- Brings liquid nitrogen at 1.5 bar into a ring-shaped cold jacket that hangs inside a vacuum vessel. Gas must be free to leave at the jacket's top.
- Datum: the face of the KF40 inlet flange, depths downward. The flange has a 25.3 mm hole, with a recess floor at 2.5 mm.
- The jacket's top plate lies from 220 to 226 mm deep, with a 25.3 mm hole in line. Its floor is at 616 mm.
- Inside the jacket there are 29 mm between the skins, centred on the pipe, which stands 257.5 mm from the jacket's axis.
- The pipe is one of three that carry the jacket, at most 100 kg when full.
- Between flange and jacket its outside is in ultra-high vacuum; it runs from room temperature to 77 K and is baked at 200 °C.
- 8 a year.

Liquid should arrive at the bottom, so that it does not meet the gas going out at the top. The pipe therefore runs from the recess floor at 2.5 to 596 mm deep, 20 above the jacket's floor, which leaves the end open. That makes 593.5 mm.

It is 316L tube, 25 × 1.5, sawn to length and electropolished. The 25 fits both holes with 0.3 to spare for welding and leaves 2 mm to each skin.

The thin wall matters for heat. Its section is 111 mm², and over the 210 mm between flange and jacket it conducts only about 1.4 W. It is still strong enough: a third of 100 kg is 327 N, or 3 MPa.

Cooling loads it far more. At 77 K the jacket has shrunk by 0.28%, which draws the pipe's lower weld 0.72 mm inward, while the flange stays in place on the vessel's warm lid. With both ends held stiffly, that bends the pipe to 3 × 200,000 × 25 × 0.72 / 210² = 245 MPa at most. 316L yields at 170 MPa or a little more when warm, so the flange end may yield slightly at the first cooling. The shrinkage limits the bend, and 245 is under twice the yield, so later coolings only spring it.

Plain tube with no bend or joint between its two welds leaves little that could leak into the vacuum.

The part in CadQuery (millimetres):

```python
"""Nitrogen feed."""

import cadquery as cq

KF40_DEPTH = 2.5
SHROUD_Z = 1075
LN2_TOP = 1691
LN2_PIPE_D = 25
LN2_WALL = 1.5
FEED_GAP = 20

od = LN2_PIPE_D
bore_d = LN2_PIPE_D - 2 * LN2_WALL
z0 = SHROUD_Z + FEED_GAP - LN2_TOP
z1 = -KF40_DEPTH

result = (
    cq.Workplane("XY", origin=(0, 0, z0))
    .circle(od / 2)
    .circle(bore_d / 2)
    .extrude(z1 - z0)
)
```
